Heavy machine decks are screwed down at their corners onto a welded tube frame. This part gives each screw something to bite on.

- Datum: the inner corner where two 60 mm square steel tubes meet at a right angle, at the level of their top faces.
- The screw is an M10, upright, 35 mm from each tube. It comes down through an 11 mm hole in a deck 19.5 or 20 mm thick.
- The deck lies on the tubes, so nothing may stand above their tops.
- A weld bead runs down that corner.
- Screw pull: 5,000 N.
- The frame is powder coated.
- 160 a year.

A tapped plate welded into the corner, flush with the tubes, does the job without a loose nut that nobody can reach. It is 70 x 70 mm, so that with the screw in its middle two edges touch the tubes and can be welded. The corners have an 8 mm radius, which clears the weld bead there.

Thickness is 12 mm, or 1.2 diameters of M10 thread. If weld shrinkage leaves the pad a little low, the deck doesn't support it and it bends from its two welded edges. Each then carries 2,500 N at 35 mm over 54 mm of straight edge: 87,500 / (54 x 12² / 6) = 68 N/mm², well inside S235.

The plate is laser-cut and tapped right through. It is the same on both sides and in every corner, so it can't be welded in wrongly.

The part in build123d (millimetres):

```python
"""Deck pad. The origin is the middle of its top face, level with the tubes' tops and 35 mm from each tube."""

from build123d import *

UP, DOWN = Vector(0, 0, 1), Vector(0, 0, -1)
RIGHT = Vector(1, 0, 0)
BACK = Vector(0, 1, 0)
ORIGIN = [(0, 0, 0)]
CUT = Mode.SUBTRACT
DECK_PAD, DECK_PAD_T = 70, 12


def at(origin, z=UP, x=None):
    """A place with its z axis, and if it matters its x axis, along the given ways."""
    return Plane(origin, x_dir=x or (BACK if abs(Vector(z).X) > 0.9 else RIGHT), z_dir=z).location


def block(x, y, z, mode=Mode.ADD, corner=0):
    """A block; each size is (from, to) or a centred length. corner rounds the edges along z."""
    (x0, x1), (y0, y1), (z0, z1) = [s if isinstance(s, tuple) else (-s / 2, s / 2) for s in (x, y, z)]
    with BuildSketch(Plane.XY.offset(z0)) as plan:
        with Locations(((x0 + x1) / 2, (y0 + y1) / 2)):
            if corner:
                RectangleRounded(x1 - x0, y1 - y0, corner)
            else:
                Rectangle(x1 - x0, y1 - y0)
    extrude(plan.sketch, z1 - z0, mode=mode)


def rod(d, length, points=ORIGIN, way=UP, mode=Mode.ADD):
    with Locations(*[at(p, way) for p in points]):
        Cylinder(d / 2, length, align=(Align.CENTER, Align.CENTER, Align.MIN), mode=mode)


def drill(d, depth, points=ORIGIN, way=DOWN):
    """Plain holes; at a thread's diameter, holes that are tapped right through."""
    rod(d, depth, points, way, CUT)


with BuildPart() as part:
    block(DECK_PAD, DECK_PAD, (-DECK_PAD_T, 0), corner=8)
    drill(10, DECK_PAD_T)

result = part.part
```
